A drone carries its cargo plate on two rails, each spanning a pair of legs. Design the rail; its end joints will be moulded to whatever section you choose.

Measure from the rail's middle. The legs' axes cross its axis at 182.3 mm either side. They are 22.2 mm across and lean inward by 21° going up. The joints hold the rail between 16 and 31 mm from the leg's axis, and a level M3 bolt crosses it 24 mm from that axis. The plate lies on top and is held by vertical M4 screws at 142 mm either side, which will be drawn up hard.

The load is a carton 238 mm wide, in the middle. In the worst case, at full thrust with the carton set forward, one rail carries 200 N. Rain, -20 to 50 °C, 1,200 a year. Keep it light and cheap.

Stock tube, sawn and drilled, is the cheapest light beam at this number. I take 6061-T6, 5/8 inch (15.9 mm) with a 1.2 mm wall.

Supported at the legs, the rail sees 100 x (182.3 - 59.5) = 12.3 N m in the middle. On 189 mm³ that is 65 MPa, about a quarter of the metal's yield.

It is 332.5 mm long, so each end stops 16 mm from the leg's axis. The leg leans over the rail's upper edge, and about 1 mm stays free there.

A level 3.4 mm hole at 158.3 mm either side takes the joint's bolt. The plate's screws would crush a thin tube, so their holes, at 142 mm, are 6.5 mm wide and pass a quarter-inch spacer that takes the squeeze. Even with that hole in top and bottom, the stress there is about 43 MPa, less than in the middle. Anodising protects it.

The part in build123d (millimetres):

```python
"""Cross rail."""

import math
from build123d import *

INCH = 25.4
CLEAR = {3: 3.4, 4: 4.5, 5: 5.5}
FOAM_D = 44
SKID_Y = 294
SKID_Z = FOAM_D / 2
SPLAY = 21
GEAR_WALL = 1.2
RAIL_D = 5 / 8 * INCH
RAIL_END = 16
RAIL_BOLT = 24
CARGO_Z = 324
CARGO_T = 3
CARGO_SCREW_Y = 142
RAIL_SLEEVE = INCH / 4  # it takes the cargo screw's force through the rail


def tan(angle):
    return math.tan(math.radians(angle))


def leg_y(z):
    return SKID_Y - (z - SKID_Z) * tan(SPLAY)


RAIL_Z = CARGO_Z - CARGO_T - RAIL_D / 2
RAIL_Y = leg_y(RAIL_Z)


def rod(d, start, end):
    start, end = Vector(start), Vector(end)
    return Solid.make_cylinder(d / 2, (end - start).length, Plane(start, z_dir=end - start))


half = RAIL_Y - RAIL_END
with BuildPart() as rail:
    add(rod(RAIL_D, (0, -half, 0), (0, half, 0)))
    add(rod(RAIL_D - 2 * GEAR_WALL, (0, -half, 0), (0, half, 0)), mode=Mode.SUBTRACT)
    for side in (-1, 1):
        add(rod(CLEAR[3], (-10, side * (RAIL_Y - RAIL_BOLT), 0), (10, side * (RAIL_Y - RAIL_BOLT), 0)), mode=Mode.SUBTRACT)
        add(rod(RAIL_SLEEVE + 0.15, (0, side * CARGO_SCREW_Y, -10), (0, side * CARGO_SCREW_Y, 10)), mode=Mode.SUBTRACT)

result = rail.part
```
